Dirt and spray must be kept off the front seal of a belt pulley's ball bearing, and the same part passes the bolt's clamping force to the bearing's inner ring. From the bearing's front face: the fixed inner ring is 17 mm inside and 24.4 mm outside, and the stub within it ends 0.5 mm below that face. The outer ring turns at up to 12,000 rpm in a 39.97 mm pulley bore, whose staked edge reaches in to 39 mm across and up to 0.7 mm. An M8 bolt with an 18 mm flange clamps with 12.5 kN and has a fillet under its head. The pulley's front, at 7.5 mm, limits the height of the rim. Salt water reaches it, and 200,000 a year are needed.

The bolt's flange overlaps the inner ring by only 0.5 mm all round, so this has to be a stiff washer as well as a shield. I stamp it from 3 mm S355 steel, thick enough to spread the force over the ring, and plate it with zinc.

The middle sits flat on the inner ring. From 11.5 mm radius outward the disc is dished away by 1 mm, so it clears the turning outer ring and the staked edge. At 38 mm across it covers the seal and leaves 1 mm to the pulley's bore. The 9.2 mm hole clears the fillet under the bolt's head; it lets the cover sit up to 0.6 mm off centre, which still leaves nearly 0.4 mm.

Blanking, piercing and a shallow dishing are all it takes. The drawback is that it can be fitted the wrong way round. Its rim would then press on the outer ring, so the line must check which side is up.

CAD program (FreeCAD, mm):

```python
"""Dust cover."""

import math

import FreeCAD as App
import Part
from FreeCAD import Vector

SHOULDER_R = 11.5
COVER_R = 19
COVER_T = 3
COVER_RISE = 1
COVER_HOLE_D = 9.2  # clears the fillet under the bolt's head

slope = math.atan2(COVER_RISE, COVER_R - SHOULDER_R)


def shoulder_arc(z, radius):
    """Arc that rounds the shoulder at height z, from the flat to the slope."""
    center = Vector(SHOULDER_R - radius * math.tan(slope / 2), 0, z + radius)
    start, middle, end = [
        center + Vector(radius * math.sin(a), 0, -radius * math.cos(a))
        for a in (0, slope / 2, slope)
    ]
    return start, end, Part.Arc(start, middle, end).toShape()


# half section about Z, from the hole out to the rim
low_start, low_end, low_arc = shoulder_arc(0, 2 * COVER_T)
top_start, top_end, top_arc = shoulder_arc(COVER_T, COVER_T)

hole_low = Vector(COVER_HOLE_D / 2, 0, 0)
rim_low = Vector(COVER_R, 0, COVER_RISE)
rim_top = Vector(COVER_R, 0, COVER_RISE + COVER_T)
hole_top = Vector(COVER_HOLE_D / 2, 0, COVER_T)

cover_pressing = Part.Face(Part.Wire([
    Part.LineSegment(hole_low, low_start).toShape(),
    low_arc,
    Part.LineSegment(low_end, rim_low).toShape(),
    Part.LineSegment(rim_low, rim_top).toShape(),
    Part.LineSegment(rim_top, top_end).toShape(),
    top_arc,
    Part.LineSegment(top_start, hole_top).toShape(),
    Part.LineSegment(hole_top, hole_low).toShape(),
]))

result = cover_pressing.revolve(Vector(0, 0, 0), Vector(0, 0, 1), 360)
Part.show(result)
```
